Leaves and sand from a pool robot collect here: at least 2 litres, up to 30 N wet, behind 400 cm² or more of 0.1 mm mesh. Datum is the floor midway between the axles, y rearward, z up. It hangs from the lid on two 3 mm pins at y -117, z 215, in lugs whose inner faces are at x ±48.6, and on a 9 mm wide hook that bears upward at z 232, y 8 to 12. Released there, it swings down to empty. The lid's skirt meets its rim along a slope from z 222 at y -112 to z 266 at y 63. Water rises from a duct that ends at z 172.7, 101 mm wide, y -91 to -71. A pump tube, 55 mm across, stands at y 80. The surrounding tub is 154 mm wide inside at z 47.5, its floor. 40,000 a year.

A PP frame with 2 mm walls carries the mesh; PP is tough and light, and melts into the mesh when it is welded. Four panels, at the front, the rear and both sides, lap the frame by 3.5 mm and leave about 450 cm² open.

The frame widens upward, from 149 mm at the bottom to 166 mm at the top. So it leaves its core, and wet leaves slide out when it swings down. Four slides form the windows.

At the front a shelf at z 173 has the water's mouth, just above the duct. Two 3.2 mm holes ahead of it hold a rubber flap, which keeps the dirt in when the pump stops. At the rear a bay between two lobes clears the pump tube and the hook, and the lobes win back volume: about 2.2 litres in all.

Two 4 mm ears grip the pins in 2.97 mm holes. A ledge 24 mm wide rests on the hook. With the load near y -20 it bears 30 x 97 / 125 = 23 N.

The part in build123d (millimetres):

```python
"""Filter basket. A frame in which four panels of mesh are welded; two ears hinge it to the lid, and the catch holds its ledge."""

import math
from functools import cache
from build123d import *

DRAFT = 1.0
SIDES = (1, -1)
DRAWN_TOP = 290  # the sides are drawn up to here, and the sloping rim cuts them off
PIN_TIGHT = 2.97
PLUG_HOLE = 3.2
FUNNEL_Z = 46
DUCT_LEAN = 15
DUCT_Y = -47.5
DUCT_HALF = 52
SHELF_Z = 173
BASKET_WALL = 2
BASKET_LEAN = 10
BASKET = [(-17, 60), (22, 60), (63, 266), (-112, 222), (-102.3, SHELF_Z), (-57, SHELF_Z)]
BASKET_HALF = (74.5, 83)  # at its bottom and at its top
BAY_WALL, BAY_PLAN = [(24.4, 72), (-1, 250)], [(49, -1), (55, 63)]  # the bay between its two rear lobes, for catch and pump
REAR_MESH = [(47.5, 7), (45.5, 158), (-45.5, 158), (-47.5, 7)]  # across and up its wall
FRONT_MESH = [(70, 7), (74, 112), (-74, 112), (-70, 7)]
SIDE_MESH = [(-14.5, 65), (18.5, 65), (48.5, 215), (-105.5, 215), (-97.5, 178.5), (-54, 178.5)]
MESH_LAP = 3.5
HINGE_Y, HINGE_Z, HINGE_X, EAR_T = -117, 215, 48, 4
CATCH_Y = 8
LEDGE_Z = 232
PLUG_Y = -98
PLUG_X = 35


def mirrored(half):
    """A whole outline from its +x half."""
    return [*half, *((-p[0], *p[1:]) for p in reversed(half))]


def corners(points):
    return [q for p in points for q in (p if isinstance(p, list) else [p])]


def outline(points):
    """A closed wire through corners, rounded where they give a radius; a list among them is a smooth run."""
    flat, pieces, k = corners(points), [], 0
    for p in points:
        if isinstance(p, list):
            pieces.append(Edge.make_spline([Vector(*q) for q in p]))
        elif len(p) == 3:
            at = Vector(*p[:2])
            a, b = ((Vector(*flat[i % len(flat)][:2]) - at).normalized() for i in (k - 1, k + 1))
            half = math.radians(a.get_angle(b)) / 2
            reach = p[2] / math.tan(half)
            pieces.append(Edge.make_three_point_arc(at + a * reach, at + (a + b).normalized() * (p[2] / math.sin(half) - p[2]), at + b * reach))
        else:
            pieces.append(Vector(*p))
        k += len(p) if isinstance(p, list) else 1
    edges = []
    for this, following in zip(pieces, pieces[1:] + pieces[:1]):
        end = this if isinstance(this, Vector) else this @ 1
        start = following if isinstance(following, Vector) else following @ 0
        edges += [this] * isinstance(this, Edge) + ([Edge.make_line(end, start)] if (end - start).length > 1e-6 else [])
    return Wire(edges)


def inset(points, by):
    """The outline moved inward."""
    flat = [Vector(*p[:2]) for p in corners(points)]
    sense = math.copysign(1, sum(a.cross(b).Z for a, b in zip(flat, flat[1:] + flat[:1])))
    moved = []
    for k, p in enumerate(corners(points)):
        a, b = (flat[k] - flat[k - 1]).normalized(), (flat[(k + 1) % len(flat)] - flat[k]).normalized()
        at = flat[k] + Vector(-a.Y - b.Y, a.X + b.X) * (sense * by / (1 + a.dot(b)))
        moved.append((at.X, at.Y, *(max(r - by * math.copysign(1, a.cross(b).Z * sense), 0.4) for r in p[2:])))
    moved = iter(moved)
    return [[next(moved) for _ in p] if isinstance(p, list) else next(moved) for p in points]


def prism(points, plane, start, end, draft=0):
    """The outline, drawn at start along the plane's normal and run on to end; draft narrows it toward end."""
    if draft:
        return stacked([(start, points), (end, inset(points, abs(end - start) * math.tan(math.radians(draft))))], plane=plane)
    with BuildPart() as feature:
        with BuildSketch(plane.offset(start)):
            make_face(outline(points).edges())
        extrude(amount=end - start, dir=plane.z_dir)
    return feature.solid()


def across(points, x0=-150, x1=150, draft=0):
    return prism(points, Plane.YZ, x0, x1, draft)


def along(points, y0, y1, draft=0):
    return prism(points, Plane.XZ, -y0, -y1, draft)


def upright(points, z0, z1, draft=0):
    return prism(points, Plane.XY, z0, z1, draft)


def stacked(levels, ruled=True, plane=Plane.XY):
    """A loft through (height, outline) levels."""
    return Solid.make_loft([plane.offset(z) * outline(points) for z, points in levels], ruled=ruled)


def rectangle(x0, x1, y0, y1, *radius):
    return [(x0, y0, *radius), (x1, y0, *radius), (x1, y1, *radius), (x0, y1, *radius)]


def polar(r, degrees):
    return r * math.cos(math.radians(degrees)), r * math.sin(math.radians(degrees))


def rod(start, end, d, draft=0):
    """A round bar, d across at its start; draft narrows it toward its end."""
    way = Vector(end) - Vector(start)
    plane = Plane(start, z_dir=way)
    if not draft:
        return Solid.make_cylinder(d / 2, way.length, plane)
    return Solid.make_cone(d / 2, d / 2 - way.length * math.tan(math.radians(draft)), way.length, plane)


def pair(shape):
    """The shape and its twin on the other side of the robot."""
    return [shape, shape.mirror(Plane.YZ)]


def duct_y(z):
    return DUCT_Y - (z - FUNNEL_Z) * math.tan(math.radians(DUCT_LEAN))


def on_line(a, b, v):
    """The point of the line through a and b whose second number is v."""
    return a[0] + (b[0] - a[0]) * (v - a[1]) / (b[1] - a[1]), v


def basket_half(z):
    return on_line(*zip(BASKET_HALF, (BASKET[0][1], BASKET[2][1])), z)[0]


def basket_bay(t):
    wall = inset([*(on_line(*BAY_WALL, z) for z in (40, 300)), (90, 300), (90, 40)], -t)
    return across(wall) & upright(inset(mirrored([on_line(*BAY_PLAN, y) for y in (-20, 85)]), -t), 45, 295)


@cache
def basket_body(t):
    """Open at the top when t is more than nothing."""
    side = inset(BASKET, t)
    if t:
        side[2:4] = [tuple(b + (b - a) * 0.1 for a, b in zip(side[i], side[j])) for i, j in ((1, 2), (4, 3))]
    rounded = [(*side[0], 4.5 - t), (*side[1], 4.5 - t), *side[2:5], (*side[5], 3 + t)]
    return (across(rounded) & along(mirrored([(basket_half(z) - t, z) for z in (40, DRAWN_TOP)]), -140, 80)) - basket_bay(t)


def wall_plane(a, b):
    """The inside of the basket's wall from corner a up to corner b; z points into the wall."""
    up = (Vector(0, *b) - Vector(0, *a)).normalized()
    out = Vector(0, up.Z, -up.Y) * (1 if a[0] > 0 else -1)
    return Plane(Vector(0, *a) - out * BASKET_WALL, x_dir=up.cross(out), z_dir=out)


REAR_WALL, FRONT_WALL = wall_plane(*BAY_WALL), wall_plane(BASKET[0], BASKET[5])
SIDE_LEAN = math.degrees(math.atan2(BASKET_HALF[1] - BASKET_HALF[0], BASKET[2][1] - BASKET[0][1]))
SIDE_WALLS = [Pos(side * (basket_half(0) - BASKET_WALL), 0, 0) * Rot(0, side * SIDE_LEAN, 0) * Plane.YZ.location for side in SIDES]


def windows(mesh, bars):
    """The openings behind a mesh, between the bars of the frame."""
    opening = upright(inset(mesh, MESH_LAP), -0.5, BASKET_WALL + 0.5, -BASKET_LEAN)
    return opening.cut(*(upright(rectangle(*bar), -1, 4, BASKET_LEAN) for bar in bars)).solids()


def basket_holes():
    """In its shelf: the mouth over the duct, and holes for the plugs of the flap."""
    way, y = Vector(0, *polar(2, 90 + BASKET_LEAN)), duct_y(SHELF_Z)
    mouth = Solid.extrude(Face(Plane.XY.offset(SHELF_Z - 1) * outline(rectangle(1 - DUCT_HALF, DUCT_HALF - 1, y - 9.5, y + 11, 3))), way * 2)
    return [mouth, *(rod(Vector(x, PLUG_Y, SHELF_Z + 1) - way, Vector(x, PLUG_Y, SHELF_Z + 1) + way, PLUG_HOLE) for x in (PLUG_X, -PLUG_X))]


leaning = lambda y, z: Pos(0, y, z) * Rot(BASKET_LEAN, 0, 0)
ear = leaning(HINGE_Y, HINGE_Z) * across([(-3.8, -3.7, 3.6), (8.5, -4.5), (8.5, 4.5), (-3.8, 3.7, 3.6)], HINGE_X - EAR_T, HINGE_X)
ledge = leaning(CATCH_Y, LEDGE_Z) * along(rectangle(-12, 12, -0.15, 2.9), -8, 3.6, DRAFT)
with BuildPart() as basket:
    add(basket_body(0))
    add([*pair(ear), ledge])
    add(basket_body(BASKET_WALL), mode=Mode.SUBTRACT)
    add([
        *(REAR_WALL.location * w for w in windows(REAR_MESH, [(-3, 3, 0, 200), (-90, 90, 74, 81)])),
        *(FRONT_WALL.location * w for w in windows(FRONT_MESH, [(-3, 3, 0, 200)])),
        *(twin for w in windows(SIDE_MESH, [(-120, 70, 145, 152)]) for twin in pair(SIDE_WALLS[0] * w)),
    ], mode=Mode.SUBTRACT)
    add([*basket_holes(), *pair(rod((HINGE_X - 5, HINGE_Y, HINGE_Z), (HINGE_X + 1, HINGE_Y, HINGE_Z), PIN_TIGHT))], mode=Mode.SUBTRACT)

result = basket.part
```
